The front of a robot's base has a long window that wraps round both corners. Something must close it from behind, five times a year, and look clean at knee height.

- The shell is 3 mm thick. Its outer face runs straight for 336 mm across the front, turns 82° at each corner on an 80 mm radius, continues straight for 5 mm, then follows a side curve of 1,420 mm radius.
- The window lies 145 to 396 mm above the floor and ends 3.2° along each side curve, with corners of 62 mm radius.
- Mounting lugs inside the shell begin 4.3° along those curves; another lies above 470 mm.
- A chassis plate's edge runs 8 mm inside the shell's outer face.
- It meets shoes, chair legs and wet cloths, but carries no load.
- No fastener may show.

The panel bends in one direction only, so it can start as flat sheet. I cut it by laser from black acrylic and bend it hot over a form. The sheet is glossy and coloured through, so it needs no paint and a scratch stays black.

With no fasteners allowed, it is bonded behind the window. A lap of at least 12 mm all round gives the adhesive its width: the panel runs from 133 to 408 mm in height, and to about 3.7° along each side curve. That stops short of the lugs.

Thickness is limited by the chassis plate. Shell, 0.1 mm of adhesive and a 2 mm panel add up to 5.1 mm, which leaves 2.9 mm to the plate's edge for bending errors.

The ends are left square. The window's own outline is what shows, so shaping the hidden edge would gain nothing.

The model, in build123d:

```python
"""Front panel."""

import math
from build123d import *

END_FLAT, CORNER_R, CORNER_TURN, LINK_FLAT, BOW_R = 168, 80, 82, 5, 1420  # a quarter of the base's outline, from the middle of an end
SHELL_T = 3
PANEL_T = 2
GLUE = 0.1
PANEL_LAP = 12
WINDOW = {"front": (3.2, 145, 396), "rear": (8.3, 143, 483)}  # bow to its end, bottom, top
HATCH_HALF = 117
HATCH_Z = (105, 224)
HATCH_R = 6
LEAD_AT = (60, 445)
GROMMET_D = 29
FAN_AT = (0, 320)
FAN_MOUTH = 114
FAN_PITCH = 105


def sin(a):
    return math.sin(math.radians(a))


def cos(a):
    return math.cos(math.radians(a))


def pairs(xs, ys):
    return [(x, y) for x in xs for y in ys]


BOW_TURN = 90 - CORNER_TURN
BASE_HALF = CORNER_R * (1 - cos(CORNER_TURN)) + LINK_FLAT * sin(CORNER_TURN) + BOW_R * sin(BOW_TURN)
CORNER = Vector(CORNER_R - BASE_HALF, -END_FLAT)
BOW_CENTRE = CORNER + Vector(sin(CORNER_TURN), -cos(CORNER_TURN)) * LINK_FLAT + Vector(cos(CORNER_TURN), sin(CORNER_TURN)) * (BOW_R - CORNER_R)


def on_bow(turn, inset=0):
    return BOW_CENTRE - Vector(cos(CORNER_TURN + turn), sin(CORNER_TURN + turn)) * (BOW_R - inset)


def end_line(bow, inset):
    """The base's outline round its -x end, from so many degrees along one bowed side to the same on the other."""
    corner = [CORNER - Vector(cos(a), sin(a)) * (CORNER_R - inset) for a in (0, CORNER_TURN / 2, CORNER_TURN)]
    side = [Edge.make_three_point_arc(*corner), Edge.make_line(corner[2], on_bow(0, inset)), Edge.make_three_point_arc(*[on_bow(a, inset) for a in (0, bow / 2, bow)])]
    return [Edge.make_line(corner[0], (corner[0].X, END_FLAT)), *side, *[edge.mirror(Plane.XZ) for edge in side]]


def wall_plan(bow, inset, thick):
    a, b = on_bow(bow, inset), on_bow(bow, inset + thick)
    return Face(Wire([*end_line(bow, inset), *end_line(bow, inset + thick), *[Edge.make_line((a.X, k * a.Y), (b.X, k * b.Y)) for k in (1, -1)]]))


def hatch_outline(gap=0):
    with BuildSketch() as outline:
        with Locations((0, sum(HATCH_Z) / 2)):
            RectangleRounded(2 * (HATCH_HALF - gap), HATCH_Z[1] - HATCH_Z[0] - 2 * gap, HATCH_R - gap)
    return outline.sketch


def panel_bow(half):
    return WINDOW[half][0] + math.degrees(PANEL_LAP / BOW_R)


FAN_SCREWS = pairs((-FAN_PITCH / 2, FAN_PITCH / 2), (-FAN_PITCH / 2, FAN_PITCH / 2))


def panel_openings():
    """In the rear panel: for the packs' door, the outside bundle and the fan."""
    with BuildSketch() as openings:
        add(hatch_outline())
        with Locations(LEAD_AT):
            Circle(GROMMET_D / 2)
        with Locations(FAN_AT):
            Circle(FAN_MOUTH / 2)
            with Locations(*FAN_SCREWS):
                Circle(2.5)
    return openings.sketch


half = "front"

_, z0, z1 = WINDOW[half]
with BuildPart() as panel:
    extrude(Pos(0, 0, z0 - PANEL_LAP) * wall_plan(panel_bow(half), SHELL_T + GLUE, PANEL_T), z1 - z0 + 2 * PANEL_LAP, dir=(0, 0, 1))
    if half == "rear":
        with BuildSketch(Plane.YZ.offset(-BASE_HALF)):
            add(panel_openings())
        extrude(amount=10, mode=Mode.SUBTRACT)

result = panel.part
```
